- Moving half of a drone arm's folding hinge; joins the arm tube to a fixed fork.
- Datum: x outward along the arm's axis from the pin's station, y toward the pin, z up.
- Pin: 5 mm, upright, at x = 0, y = 18. The fork's gap is 20.1 mm high, with its floor at x = -7.5; the fork's lugs above and below it reach out to x = 7. A disc spring, 10 mm across and 0.5 mm thick, lies on top.
- Fold: 0 to 124 degrees, stopped at both ends.
- Straight, the fork's half shell fills y < 0 out to x = 20.
- Aluminium locking sleeve over both: M32 × 2 thread from x = 25 to 35; cone of 6 degrees per side, 32.2 mm across at x = 21.8, widening inward; mouth at x = 13.5. O-ring 29.5 × 1.5 at x = 21.8.
- Tube: 25 mm outside, end at x = 22, bonded, clocked 3 degrees by an M3 set screw. One part serves both hands.
- Lead bundle inside: 9.6 mm.
- Load: 64 N upward at x = 255.
- 2,400 yearly.

Cone, thread and tube socket must share one axis, or the sleeve locks the arm askew. I turn them in one chucking from 6061-T6, then mill the half shell and the lug. The cone and the M32 thread are hard anodised against wear, as a bare thread would gall in the aluminium sleeve. For a layer of 0.05 mm the thread's pitch diameter is cut 0.1 mm small. The M3 threads and pin hole are masked.

- **Tube socket:** 25.2 mm bore, 20.5 mm deep, with 0.1 mm all round for glue. The ring outside it is 28.5/25.2 mm and weakest at the key holes: 64 N × 216 mm / 760 mm³ = 18 MPa.
- **Key holes:** two M3 holes at x = 38.5, above and below, both leaning 3 degrees toward the pin. Turning the part over serves the other hand.
- **Half shell:** cut away at y = 0 to x = 20.5, so the fork's half lies against it.
- **Ring:** 38 mm across, ending at x = 11, 2.5 mm short of the sleeve's mouth. The sleeve therefore seats on its cone, even when worn.
- **Lug:** 20 mm high, with a recess for the disc spring. Its back is shaped to meet the gap's floor at 124 degrees.
- **Lead way:** 19 mm. Its inner mouth, at x = 7.3, is rounded to 1 mm, as the leads bend over it whenever the arm folds, and a sharp edge would chafe them.

The model, in build123d:

```python
"""Hinge knuckle."""

import math
from functools import cache
from build123d import *

CANT = 3                                        # clocking of the tube about its axis, toward the hinge pin
FOLD = 124                                      # an arm then lies along the body
TUBE_D = 25
PIN_OFFSET = 18
PIN_D = 5
HINGE_D = 30
LUG_R, KNUCKLE_H = 7, 20
RING_FROM, RING_TO, RING_D = 9.5, 11, 38
LAND_TO = 20
TAPER = 6
THREAD_D = 32
THREAD_FROM = 23
THREAD_TO = 35
CORE_D, CORE_FROM, CORE_TO, TUBE_SEAT = 28.5, 7.3, 42.5, 22
CABLE_WAY = 19
MOUTH_R = 1                                     # of the lead way's inner mouth, which the leads bend over
KEY_D = 3
TUBE_KEY_AT = 38.5
DISC_D = 10
DISC_SEAT = 0.5
SLEEVE_BORE = 32.2
RELIEF_D = 29.5
CORD_AT = 21.8


def tan(degrees):
    return math.tan(math.radians(degrees))


def polar(radius, degrees):
    return radius * math.cos(math.radians(degrees)), radius * math.sin(math.radians(degrees))


def anticlockwise(points):
    area = sum(a[0] * b[1] - b[0] * a[1] for a, b in zip(points, [*points[1:], points[0]]))
    return list(points) if area > 0 else list(reversed(points))


def outline(points, radius=0):
    """A sketch through points, with rounded corners."""
    with BuildSketch(mode=Mode.PRIVATE) as sketch:
        Polygon(*anticlockwise(points), align=None)
        if radius:
            fillet(sketch.vertices(), radius)
    return sketch.sketch_local


def prism(sketch, plane, start, end, taper=0):
    """The sketch drawn on plane, from start to end along its normal."""
    return extrude(plane.offset(start) * sketch, end - start, dir=plane.z_dir, taper=taper, mode=Mode.PRIVATE)


def turned(profile, plane=Plane.XY):
    """A body of revolution about the plane's normal, from (radius, height) points."""
    return Solid.revolve(Face(Wire.make_polygon([(r, 0, z) for r, z in profile])), 360, Axis.Z).transform_shape(plane.reverse_transform)


def peg(at, d, z0, z1, draft=0, plane=Plane.XY):
    """A round boss or pin of diameter d at z0; it narrows toward z1 by draft."""
    foot, high = Plane(plane.from_local_coords((*at, z0)), plane.x_dir, plane.z_dir * math.copysign(1, z1 - z0)), abs(z1 - z0)
    return Solid.make_cone(d / 2, d / 2 - high * tan(draft), high, foot) if draft else Solid.make_cylinder(d / 2, high, foot)


def slab(x0, x1, y0, y1, z0, z1):
    return Solid.make_box(abs(x1 - x0), abs(y1 - y0), abs(z1 - z0), Plane((min(x0, x1), min(y0, y1), min(z0, z1))))


ALONG_X = Plane.YZ                                              # sketch y, z; normal +x
GAP_FLOOR = -LUG_R - 0.5
SPLIT = 0.005


def cone(x):
    """Radius of the cone on which the sleeve draws the hinge halves together."""
    return SLEEVE_BORE / 2 + (CORD_AT - x) * tan(TAPER)


def barrel(start):
    """What both hinge halves are turned to: barrel, ring, and the cone that the sleeve closes over."""
    r, ring, nose = HINGE_D / 2, RING_D / 2, LAND_TO - 0.35
    return [(r, start), (r, RING_FROM), (ring, RING_FROM), (ring, RING_TO), (cone(RING_TO), RING_TO), (cone(nose), nose), (THREAD_D / 2, LAND_TO)]


def knuckle_profile(start):
    """Beyond the cone come a relief, the M32 x 2 thread and the tube's socket."""
    r, root = THREAD_D / 2, RELIEF_D / 2
    return [*barrel(start), (root, LAND_TO), (root, THREAD_FROM), (r, THREAD_FROM), (r, THREAD_TO - 0.6), (root, THREAD_TO), (CORE_D / 2, THREAD_TO),
            (CORE_D / 2, CORE_TO - 0.4), (CORE_D / 2 - 0.4, CORE_TO)]


def knuckle_bore():
    r = TUBE_D / 2 + 0.1
    return [(r + 0.4, CORE_TO), (r, CORE_TO - 0.4), (r, TUBE_SEAT), (CABLE_WAY / 2, TUBE_SEAT)]


def knuckle_plan():
    """The knuckle's back is the stop: it meets the floor of the fork's gap when the arm is folded."""
    r = LUG_R - 0.5
    folded = lambda along, across: tuple(Vector(0, PIN_OFFSET) + Vector(along, across).rotate(Axis.Z, -FOLD))[:2]
    heel = folded(GAP_FLOOR, 2)
    toe = (RING_FROM, heel[1] + (RING_FROM - heel[0]) * tan(90 - FOLD))
    with BuildSketch(mode=Mode.PRIVATE) as plan:
        with Locations((0, PIN_OFFSET)):
            Circle(r)
        add(outline([(0, PIN_OFFSET), (0, PIN_OFFSET - r), (RING_FROM, PIN_OFFSET - r), toe, heel, folded(*polar(r - 0.01, 198))]))
    return plan.sketch_local


KEY_PLANES = [Plane((TUBE_KEY_AT, 0, 0), (1, 0, 0), (0, tan(CANT), way)) for way in (1, -1)]


@cache
def make_hinge_knuckle():
    with BuildPart() as part:
        add(turned([(CABLE_WAY / 2, CORE_FROM), *knuckle_profile(CORE_FROM), *knuckle_bore()], ALONG_X))
        fillet(part.edges().filter_by(GeomType.CIRCLE).group_by(Axis.X)[0].sort_by(SortBy.RADIUS)[0], MOUTH_R)      # the lead way's inner mouth
        add(slab(0, LAND_TO + 0.5, -30, SPLIT, -30, 30), mode=Mode.SUBTRACT)            # the fork's half shell lies here
        add(prism(knuckle_plan(), Plane.XY, -KNUCKLE_H / 2, KNUCKLE_H / 2))
        add(peg((0, PIN_OFFSET), PIN_D + 0.02, -KNUCKLE_H, KNUCKLE_H), mode=Mode.SUBTRACT)
        add(peg((0, PIN_OFFSET), DISC_D + 0.2, KNUCKLE_H / 2 - DISC_SEAT, KNUCKLE_H), mode=Mode.SUBTRACT)
        add([peg((0, 0), KEY_D, 0, CORE_D, plane=plane) for plane in KEY_PLANES], mode=Mode.SUBTRACT)       # tapped M3
    return part.part


result = make_hinge_knuckle()
```
